Inside a robot's hollow upper-arm link, one end of a circuit board hangs free. Design its support.

Heights count from the link's long axis toward the open side. The link's side walls are 3 mm thick with inner faces 89 mm apart. Each has two holes for M3 × 8 countersunk screws, at heights −6 and +42, all in one cross-section.

The board is 46 mm wide and 1.6 thick, and its underside lies at 43. Two M2.5 × 6 screws go down through it, 39 mm apart, in that same cross-section.

A lid closes the link at 49.5; its lip, along the walls, reaches down to 48. A drive's central 26 mm hub starts 2.5 mm beyond the screws' section, and cables pass underneath: keep a window 60 mm wide clear up to height 30. Fitters press plugs into the board with about 30 N. The support drops in from the open side. 100 a year, indoors.

The shape is a flat arch, so I mill it from 6 mm 6061-T6 plate and tap its ends and top in a jig. Six millimetres puts 3 mm on either side of the screws' axes. The drive's hub then reaches 0.5 mm into the arch, well inside its window.

It spans 88.9 mm. The 0.1 mm of play lets it drop between the walls, and the side screws then draw them together. Each leg is 8 mm wide, because the M3 screws reach 5.2 mm into it and the drill runs on to 6.8. Two screws a side, 48 mm apart, keep the arch from tipping when a plug is pressed in.

The beam under the board is 7.5 mm deep, enough for the blind M2.5 threads. Between the two board screws it dips by 2 mm, so the board rests only at its screws. The legs' tops rise 4 mm past the board's underside to surround the upper side screws, and stand 50 mm apart to clear the board. The window below is 72.9 mm wide and open up to 35.5.

The part in CadQuery (millimetres):

```python
"""Shoulder bridge. Spans the link between its side screws and carries the board's far end.

Heights are y. z runs along the link, with the screws' section at 75.
"""

import cadquery as cq

END_PLAY = 0.1  # between the link's walls, before the side screws draw them together
WALL = 3
SUNK = 0.2  # countersunk heads below the surface
PITCH = {2.5: 0.45, 3: 0.5}
LID_SCREW = (3, 8)
BOARD_SCREW = (2.5, 6)

spline, race, stand, disc, web = 10, 31.5, 2.5, 2, 5
out_screw = 5
face = spline + race + stand + disc

block_waist = (47.5, 75)
side_screws = (-6, 42)
gear_at = -12
BRIDGE_THICK, BRIDGE_LEG, BRIDGE_BEAM, BRIDGE_DIP = 6, 8, 7.5, 2
BOARD_WIDE = 46
BOARD_THICK = 1.6
BOARD_HOLE_X = 19.5
BOARD_PAD = 3.2


def tapped(places, screw, reach):
    """Threads for a screw that goes in by reach; a blind one runs 1.6 pitches further."""
    pitch = PITCH[screw]
    depth = reach + 1.6 * pitch
    thread = places.circle(screw / 2).extrude(-depth)
    core = places.circle((screw - pitch) / 2).extrude(-(depth + 1.6 * pitch))
    return thread.union(core)


web_top = gear_at + face + web
pad_high = out_screw - 1  # lifts the board until its plugs pass over the output screws' heads
half, ledge, (low, high) = block_waist[0] - WALL - END_PLAY / 2, web_top + pad_high, side_screws
middle = block_waist[1]


def block(width, height, y):
    """A block of the bridge's thickness, centred at height y."""
    return cq.Workplane("XY", origin=(0, y, middle)).box(width, height, BRIDGE_THICK)


tall = max(high, ledge) + 8 - low
opening = block(2 * (half - BRIDGE_LEG), 100, ledge - BRIDGE_BEAM - 50).edges("|Z").fillet(3.5)
board_room = block(BOARD_WIDE + 4, 100, ledge + 50).edges("|Z").fillet(1.6)
dip = block(2 * (BOARD_HOLE_X - BOARD_PAD), 2 * BRIDGE_DIP, ledge).edges("|Z").fillet(1.6)

part = block(2 * half, tall, low - 4 + tall / 2).cut(opening).cut(board_room).cut(dip)

# side screws
for side in (-1, 1):
    plane = cq.Plane(origin=(side * half, 0, middle), xDir=(0, 1, 0), normal=(side, 0, 0))
    places = cq.Workplane(plane).pushPoints([(y, 0) for y in side_screws])
    part = part.cut(tapped(places, LID_SCREW[0], LID_SCREW[1] + SUNK - WALL))

# board screws
plane = cq.Plane(origin=(0, ledge, middle), xDir=(1, 0, 0), normal=(0, 1, 0))
places = cq.Workplane(plane).pushPoints([(-BOARD_HOLE_X, 0), (BOARD_HOLE_X, 0)])
part = part.cut(tapped(places, BOARD_SCREW[0], BOARD_SCREW[1] - BOARD_THICK))

result = part
```
